The lifting mast of a mobile wrapping machine must stand on its deck and come off for transport. Design the base between them. The datum is the rear axle's centre line: x to the rear, y sideways.

- Mast: welded channel of 3 mm steel, x −30 to 140, y ±105.
- Deck: flat, with M10 threads at (−50, ±90), (5, ±130) and (85, ±130).
- Overturning moment: 800 N m, forward or back.
- Passages: cables in a 40 mm hole at (0, 60); an M8 chain-tensioning screw at (59, 0).
- Two rubber buffers with M8 studs stand at (116.5, ±51.5). Small chain and rack guides are welded on top.
- Free space ends at x −90, at a battery tray, and at x 155, where the film unit passes.
- 300 a year.

All features lie in one plane, so this is a single laser-cut plate with the mast welded on top. It measures 218 × 300 mm and stays inside both limits in x.

Tipping forward loads the rear bolts most: about 2.1 kN each, if the plate turns about its front edge. Those bolts sit 25 mm outside the mast's wall, which bends the plate with 53 N m. In 12.7 mm S235, counting only a 50 mm wide strip, that is about 40 MPa. The mast therefore stands stiffly, and the plate gives the buffers' M8 threads a full depth.

The bolt holes are 11 mm, the screw's hole is 9 mm, and the rear corners are cut off.

The part in build123d (millimetres):

```python
"""Mast foot."""

from build123d import *

UP = (0, 0, 1)
SIDES = (-1, 1)
T13 = 12.7
CLEAR = {3: 3.4, 4: 4.5, 5: 5.5, 6: 6.6, 8: 9, 10: 11, 12: 13}
DUCT_D = 40
DECK_REAR = 150
MAST_DUCT = (0, 60)
FOOT_BOLTS = [(x, s * y) for x, y in ((-50, 90), (5, 130), (85, 130)) for s in SIDES]
BAR_X = 116.53
BAR_Y = 51.5
CHAIN_X = 59


def at(x, y, z, up=UP, along=None):
    return Location(Plane((x, y, z), x_dir=along, z_dir=up))


def both_halves(points):
    return points + [(x, -y) for x, y in points[::-1]]


def outline(points, r=0, plane=Plane.XY):
    with BuildSketch(plane) as flat:
        Polygon(*points, align=None)
        if r:
            fillet(flat.vertices(), r)
    return flat.sketch


def holes(d, points, way=UP, length=60):
    with Locations(*[at(*(*p, 0)[:3], way) for p in points]):
        Cylinder(d / 2, length, mode=Mode.SUBTRACT)


with BuildPart() as foot:
    extrude(outline(both_halves([(-68, 150), (105, 150), (DECK_REAR, 115)]), 8), T13)
    holes(CLEAR[10], FOOT_BOLTS)
    holes(DUCT_D, [MAST_DUCT])
    holes(CLEAR[8], [(CHAIN_X, 0)])
    holes(8, [(BAR_X, s * BAR_Y) for s in SIDES])

result = foot.part
```
